- Purpose: rear wheel of a wooden pull-along rabbit; it should look like a heavy haunch and show beyond the front wheel when seen from ahead.
- Front wheel's outer face: 28 mm from the toy's centre plane.
- This wheel's inner face: 14.5 mm from that plane, 1 mm off a flat flank that serves as its side stop.
- Box wall: 40 mm from that plane.
- Axle: 7.95 mm dowel, 21 mm above the floor, turning with the wheel and cut to suit it.
- Loads: 70 N outward at the rim, a 0.34 N m twist, and 93 N from a child leaning on the rump.
- Handled and mouthed by toddlers; natural wood colour.
- Quantity: 4,000 a year, without special tooling.

At 20.5 mm wide the wheel reaches 35 mm from the centre plane. It shows 7 mm beyond the front wheel and stays 5 mm inside the box. The axle height makes it 42 mm across.

I turn it from a black walnut billet, dark enough to stand out unpainted and strong enough at these sizes. Rosewood is dark too, but its oils can sensitise skin and lips, and on a bare wheel that toddlers mouth nothing would hold them back. The axle's end lies bare in the wheel's outer face, so I ask the axle's designer for black walnut as well. The 8 mm bore runs right through, and its 515 mm² of glue face is far more than a 70 N pull needs.

Square rims on so wide a wheel would look clumsy and feel sharp. Both are bevelled 3.5 mm down in radius, over 6 mm on the inside and 4 mm on the outside. One bevel is cut in each chucking. The 10.5 mm of straight tread between them carries the load, and gives soft jaws something parallel to grip when the wheel is turned round. The flat inner face that remains, 35 mm across, meets the flank.

The model, in OpenSCAD:

```openscad
// Rear wheel, of bare black walnut. The inner face lies at z = 0.

$fn = 96;

rear_d = 42;
rear_w = 20.5;
bevel_depth = 3.5;
inner_bevel = 6;
outer_bevel = 4;
rear_bore = 8;

eps = 0.01;
r = rear_d / 2;

module rear_wheel() {
    difference() {
        rotate_extrude()
            polygon([
                [0, 0],
                [r - bevel_depth, 0],
                [r, inner_bevel],
                [r, rear_w - outer_bevel],
                [r - bevel_depth, rear_w],
                [0, rear_w]
            ]);
        translate([0, 0, -eps])
            cylinder(d = rear_bore, h = rear_w + 2 * eps);
    }
}

rear_wheel();
```
